- Position: between a welding torch's metal bracket and the insulating laminate disc that carries it.
- Disc: front face 54 mm across. Two screw pockets of 13 mm open into it at (±16, 0); the heads in them belong to the robot's side and lie 20 mm down. Dust that collects there could bridge the insulation.
- Bracket: 32 mm wide, so it covers only the inner half of each pocket.
- Bracket's fixings: M6 screws at (0, ±18) and 4 mm dowels at (0, ±9), all passing into the disc. The dowels alone set the torch's place.
- Gap between disc and bracket: 4 mm.
- Load: about 18 N m of tilting moment when the arm stops hard.
- Hot spatter nearby. 300 a year.

The bracket is narrower than the disc and would press its edges into the laminate, while leaving half of each pocket open. A full round plate of 54 mm cures both: it spreads the tilting load over the whole face and closes the pockets against dust.

It fills the 4 mm gap and is cut from 6061 sheet, then tumbled. At that thickness it spans the 13 mm pockets easily. The metal stays 20 mm away from the screw heads below, so the insulating distance is kept.

The screw holes are 6.6 mm. The dowel holes are 4.5 mm, half a millimetre larger than the dowels, on purpose: bracket and disc are placed by the dowels directly, and a third close hole in the stack would only make them bind. The plate is symmetrical and cannot be fitted the wrong way round.

The part in FreeCAD (millimetres):

```python
"""Disc plate. Spreads the bracket's load over the disc, and keeps dust out of the pockets of the mount's screws."""

import FreeCAD as App
import Part
from FreeCAD import Vector

CLEAR = {3: 3.4, 4: 4.5, 5: 5.5, 6: 6.6, 8: 9, 10: 11, 16: 18}
DISC_NECK = 54
BRACKET_SPAN = 36
DISC_PLATE_T, TORCH_DOWELS = 4, [(0, -9), (0, 9)]


def drill(shape, points, d, depth):
    holes = [Part.makeCylinder(d / 2, depth, Vector(x, y, 0)) for x, y in points]
    return shape.cut(holes)


BRACKET_SCREWS = [(0, -BRACKET_SPAN / 2), (0, BRACKET_SPAN / 2)]

plate = Part.makeCylinder(DISC_NECK / 2, DISC_PLATE_T)
plate = drill(plate, BRACKET_SCREWS, CLEAR[6], DISC_PLATE_T)
plate = drill(plate, TORCH_DOWELS, CLEAR[4], DISC_PLATE_T)

result = plate
Part.show(result)
```
